The top of a small outrunner's rotor joins shaft, magnet ring and propeller, and turns at 50,000 rpm with 12 mN m and 1.4 N of lift. Heights are from the motor's foot: the steel ring, 13 mm inside and 14.4 mm outside, ends at 9.9 mm; twelve magnets, 2.5 mm wide and 0.8 mm thick, are bonded inside it at equal spacing and must end at 8.1 mm; the still coils below reach 8.7 mm, within 10 mm diameter, and need cooling air. The shaft has a shoulder at 9.1 mm and a 2.02 mm collar above it, and the propeller seats at 12 mm with two M2 screws, 5 mm apart, that reach 2 mm down. Yearly need: 12,000.

Light weight and true running decide this part. I mill skirt, pockets, vents and threads into a slug of 7075, then turn the seats for ring and shaft in one chucking so that they share an axis.

The 2 mm bore presses on the collar and stops on the shaft's shoulder. The cap's underside then clears the coils by 0.4 mm. A skirt of 13.02 mm takes the steel ring with a light press over about 2.2 mm, up to a rim; retaining compound does the holding.

The skirt also places the magnets. Its edge stops them at 8.1 mm, and twelve fingers 0.8 mm long, with 2.54 mm between them, space them without a jig.

From the rim the top slopes in to a flat seat 8.6 mm across. The two M2 threads go through 2.9 mm of metal, more than the screws use. Four curved vents, 1.6 mm wide, let air out over the coils.

The model, in build123d:

```python
"""Bell cap; z = 0 is its underside on the shaft's shoulder, 9.1 mm above the motor's foot."""

from build123d import *

M2 = 2
MOTOR_H = 12
STATOR_H = 5
STATOR_Z = 3.1
POLES = 12
MAGNET_W = 2.5
BOND = 0.02
BELL_D, RING_BORE, RING_Z, RING_H = 14.4, 13, 2.7, 7.2  # the ring's wall carries half of a magnet's flux, under the steel's knee
SPIGOT_H, CAP_RIM_H, PROP_SEAT_R = 0.8, 0.6, 4.3
CAP_Z = RING_Z + RING_H - SPIGOT_H
SPIGOT_D, SKIRT_BORE = RING_BORE + 0.02, 11.6  # the flux ring is pressed on the cap's skirt, up to the rim: the fit centres it, and retaining compound holds it
SKIRT_H, FINGER_H, POCKET_W = CAP_Z - STATOR_Z - STATOR_H, 0.8, MAGNET_W + 2 * BOND  # the skirt stops the magnets, and twelve fingers on it space them
VENT_R, VENT_W, VENT_ARC, VENTS = 5, 1.6, 45, 4
CAP_BORE = 2
LEAD_IN = 0.1
PROP_SCREW_PITCH = 5
CAP_H, CAP_FOOT = MOTOR_H - CAP_Z, -SKIRT_H - FINGER_H
CAP_PROFILE = [(SPIGOT_D / 2 - LEAD_IN, CAP_FOOT), (SPIGOT_D / 2, CAP_FOOT + 3 * LEAD_IN), (SPIGOT_D / 2, SPIGOT_H), (BELL_D / 2, SPIGOT_H),
               (BELL_D / 2, SPIGOT_H + CAP_RIM_H), (PROP_SEAT_R, CAP_H)]

with BuildPart() as cap:
    with BuildSketch(Plane.XZ):
        Polygon((CAP_BORE / 2, LEAD_IN), (CAP_BORE / 2 + LEAD_IN, 0), (SKIRT_BORE / 2, 0), (SKIRT_BORE / 2, CAP_FOOT), *CAP_PROFILE, (CAP_BORE / 2, CAP_H), align=None)
    revolve(axis=Axis.Z)
    with BuildSketch(Plane.XY.offset(CAP_FOOT)):
        with PolarLocations(RING_BORE / 2, POLES):
            Rectangle(POCKET_W, POCKET_W)
    extrude(amount=FINGER_H, mode=Mode.SUBTRACT)
    with BuildSketch():
        for k in range(VENTS):
            SlotArc(Edge.make_circle(VENT_R, start_angle=-VENT_ARC / 2, end_angle=VENT_ARC / 2).rotate(Axis.Z, 360 / VENTS * (k + 0.5)), VENT_W)
        with GridLocations(PROP_SCREW_PITCH, 0, 2, 1):
            Circle(M2 / 2)
    extrude(amount=CAP_H, mode=Mode.SUBTRACT)

result = cap.part
```
